- Rear wall of a sheet guard over a chain hoist, 6 m above the floor.
- Datum: midway between the chains at the hoist's mounting face; x to the right seen from the front, z up.
- The guard's bent roof, to which this wall is welded, has its outer line through (-110, 256), (70, 400), (490, 400) and (490, 0). Left of it, the wall must also cover the hoist frame down to z = 0.
- A reducer neck, 80 diameter, passes through at (341, 295). A 6 mm cable passes at (72, 46).
- The guard must lift straight up with motor and cable in place.
- Tapped M8 holes in the frame: (±100, 70), (±100, 210), (440, 10).
- The motor's flange begins 13 behind the wall.
- 20 a year, painted.

Lifting off without touching the motor settles the shape: a round hole for the neck would trap the guard, so both openings are slots that run out through the lower edge. The neck's slot is 96 mm wide and ends in a half round about its centre at z = 295, which leaves 8 mm all round. The cable's slot is 20 mm wide.

The outline follows the roof's outer line, so that the wall covers the end of the bent sheet and the weld runs along one clean edge. Corners are rounded to 6 mm, the outside radius of the roof's bends. The sheet is 3 mm S235, cut by laser and left flat.

Five 9 mm holes meet the frame's M8 threads. The one at (440, 10) holds the guard's right-hand end, which the other four don't reach. The slot stays open below the neck; at 6 m height I accept that.

The part in FreeCAD (millimetres):

```python
"""Guard back. Slotted to drop over the reducer's neck and the chain switches' lead, which is the 6 mm cable.
Drawn flat on the brief's datum: x is the same, y here is the brief's z, and z = 0 is the wall's outer face, with the hoist on the +z side."""

import FreeCAD as App
import Part
from FreeCAD import Vector

CAP_TOP = 6040
HEAD_LEFT = -110
HEAD_RIGHT = 490
HEAD_H = 400
HEAD_EAVES, HEAD_RIDGE = 256, 70
GUARD_T, SOLE_T = 3, 20
HOIST_CHEEK_T = 20
SHAFT_Z = CAP_TOP + 150
GUARD_SCREWS = [(x, z) for x in (HEAD_LEFT + HOIST_CHEEK_T / 2, -HEAD_LEFT - HOIST_CHEEK_T / 2) for z in (70, 210)] + [(440, SOLE_T / 2)]
HOIST_X = 275
FEELER_H = 26
FEELER_LEAD_X = 72
HOIST_INPUT_X = 66
HOIST_INPUT_Z = 145
CLEAR = {3: 3.4, 4: 4.5, 5: 5.5, 6: 6.6, 8: 9, 10: 11, 12: 13.5, 14: 15.5, 16: 17.5, 20: 22}
EDGE_BREAK = 0.5  # at 45 degrees, on cut edges that lie open to the hand


def holes(part, d, places):
    for x, y in places:
        part = part.cut(Part.makeCylinder(d / 2, GUARD_T + 2, Vector(x, y, -1)))
    return part


def edges_at(part, *heights):
    """The edges that lie in a plate's faces at these heights."""
    return [edge for z in heights for edge in part.Edges if abs(edge.CenterOfMass.z - z) < 0.01]


GUARD_LINE = [(HEAD_LEFT, HEAD_EAVES), (HEAD_RIDGE, HEAD_H), (HEAD_RIGHT, HEAD_H), (HEAD_RIGHT, 0)]


def guard_wall(*slots):
    """Each slot rises from the lower edge: (x, height of its round end's centre, width)."""
    points = [Vector(x, y, 0) for x, y in [(HEAD_LEFT, 0), *GUARD_LINE]]
    part = Part.Face(Part.makePolygon(points + points[:1])).extrude(Vector(0, 0, GUARD_T))
    part = part.makeFillet(2 * GUARD_T, edges_at(part, GUARD_T / 2))
    for x, height, width in slots:
        r = width / 2
        left, right = Vector(x - r, height, 0), Vector(x + r, height, 0)
        sides = Part.makePolygon([left, Vector(x - r, -height, 0), Vector(x + r, -height, 0), right])
        end = Part.Arc(right, Vector(x, height + r, 0), left).toShape()
        slot = Part.Face(Part.Wire(sides.Edges + [end]))
        part = part.cut(slot.extrude(Vector(0, 0, GUARD_T)))
    part = part.makeChamfer(EDGE_BREAK, edges_at(part, 0, GUARD_T))
    return holes(part, CLEAR[8], GUARD_SCREWS)


result = guard_wall((HOIST_X + HOIST_INPUT_X, SHAFT_Z + HOIST_INPUT_Z - CAP_TOP, 96), (FEELER_LEAD_X, SOLE_T + FEELER_H, 20))
Part.show(result)
```
